- Corner post of a waterjet cutting machine's side frame. It holds up one end of a rail beam. Heights are from the floor.
- Top: a rail pad, 90 mm wide, lies across it at 850 mm.
- Inner end face: meets a beam 100 mm wide from 710 to 850 mm, and a chord 100 mm wide from 245 to 345 mm.
- Outer end face: meets a foot bracket 100 mm wide from 15 to 195 mm.
- Side towards the other frame: a 10 mm pad centred at 410 mm. A cross member pulls up to it with four M10 screws at 90 x 470 mm and two 10 mm dowels, 470 mm apart on the middle line.
- Opposite side: a 3 mm skin from the beam laps 30 mm over the post.
- Load, estimated: 6.1 kN down, and 2.3 kN sideways at 865 mm.
- Wet floor, garnet dust.
- 240 a year.

The post has to join its neighbours and stay stiff sideways, so I saw it from S235 box tube, 100 x 140 x 10 mm and 835 mm long. It is welded into the frame and painted.

The 100 mm width equals that of beam, chord and foot bracket, so their sides lie flush and the skin runs flat onto the post. The 140 mm depth takes the screws' 90 mm spacing.

Sideways, 2.3 kN acts 455 mm above the middle of the cross member. That makes 1.05 kN·m, and on about 123,000 mm³, with the tube's rounded corners, only 8.5 N/mm². Stiffness matters more: the top moves about 0.06 mm.

The 10 mm wall is tapped together with the 10 mm pad, which gives 20 mm of thread, of which the M10 screws fill 18 mm. The dowel holes also go through both. These holes and threads are made after welding, so heat cannot shift them. An 8 mm vent sits in the outer side.

The model, in CadQuery:

```python
"""Post."""

import cadquery as cq

POST_W, POST_D, POST_T, POST_Z = 100, 140, 10, 15
BEAM_TOP = 850
CROSS_Z = 410
FLANGE_BOLTS = (90, 470)
CROSS_BOLT = 10
CROSS_DOWEL = 10
POST_VENT = (8, (POST_W / 2, 32, 490))  # diameter, position


def box_tube(w, h, wall, start, end):
    outer = (
        cq.Workplane("XY", origin=(0, 0, start))
        .rect(w, h)
        .extrude(end - start)
        .edges("|Z")
        .fillet(1.5 * wall)
    )
    inner = (
        cq.Workplane("XY", origin=(0, 0, start))
        .rect(w - 2 * wall, h - 2 * wall)
        .extrude(end - start)
        .edges("|Z")
        .fillet(0.5 * wall)
    )
    return outer.cut(inner)


cross_face = cq.Workplane("YZ", origin=(-POST_W / 2, 0, CROSS_Z))
bolt_holes = cross_face.rarray(*FLANGE_BOLTS, 2, 2).circle(CROSS_BOLT / 2).extrude(POST_T)
dowel_holes = cross_face.rarray(1, FLANGE_BOLTS[1], 1, 2).circle(CROSS_DOWEL / 2).extrude(POST_T)

vent_d, vent_spot = POST_VENT
vent = cq.Workplane("YZ", origin=vent_spot).circle(vent_d / 2).extrude(-POST_T)

result = (
    box_tube(POST_W, POST_D, POST_T, POST_Z, BEAM_TOP)
    .cut(bolt_holes)
    .cut(dowel_holes)
    .cut(vent)
)
```
